Two thin leads run from a drone's hub into its sealed nose, which holds a camera and lamps. Spray and washing water must not follow them.

- The way through is a round 8 mm hole. It crosses the nose base's floor, 2.5 mm thick, and then the hub's wall, about 3.5 mm thick, which lie face to face.
- The part is pushed in from the nose's side, where a recess 16 mm wide surrounds the hole.
- Both leads are 2.4 mm in diameter and lie side by side, 3.4 mm between centres. They already have their plugs on.
- It sees vibration, dust, farm chemicals and up to 45 °C, but no load beyond the leads' own tug.

A soft plug can seal the hole and both leads at once. EPDM suits wet outdoor use, and it is pressed in a mould that parts under the head.

The spigot is 8.6 mm across, 0.6 mm over the hole, so it seals by its own squeeze in both walls. It is 7 mm long against about 6 mm of wall and stands nearly 1 mm out on the far side. Its last millimetre tapers to 7.6 mm, which starts it in the hole. A head 12 mm across and 1.5 mm thick stops it on the nose's floor and fits the 16 mm recess.

Each lead has a 2 mm way, 0.4 mm under its size. Between the ways stay 1.4 mm of rubber, and outside them 1.6 mm. The plugs can't pass such holes, so a knife slit opens each way from the side, and the hole squeezes the slits shut.

CAD program (FreeCAD, mm):

```python
"""Nose grommet. Shuts the way through nose base and hub wall round both leads. Its knife slits are not drawn"""

import FreeCAD as App
import Part
from FreeCAD import Vector

HUB_WALL = 3
NOSE_WAY = 8
ARM_GROMMET_GRIP = 0.3
WIRE_GRIP = 0.4
NOSE_FLOOR, NOSE_LEAD, NOSE_LEAD_X = 2.5, 2.4, 1.7


d, tip = NOSE_WAY + 2 * ARM_GROMMET_GRIP, -HUB_WALL - 1.5
lead_in = Part.makeCone((NOSE_WAY - 0.4) / 2, d / 2, 1, Vector(0, 0, tip))
plug = Part.makeCylinder(d / 2, NOSE_FLOOR - tip - 1, Vector(0, 0, tip + 1))
flange = Part.makeCylinder(12 / 2, 1.5, Vector(0, 0, NOSE_FLOOR))
grommet = lead_in.multiFuse([plug, flange]).removeSplitter()
for x in (-NOSE_LEAD_X, NOSE_LEAD_X):
    grommet = grommet.cut(Part.makeCylinder((NOSE_LEAD - WIRE_GRIP) / 2, 12, Vector(x, 0, -6)))

result = grommet
Part.show(result)
```
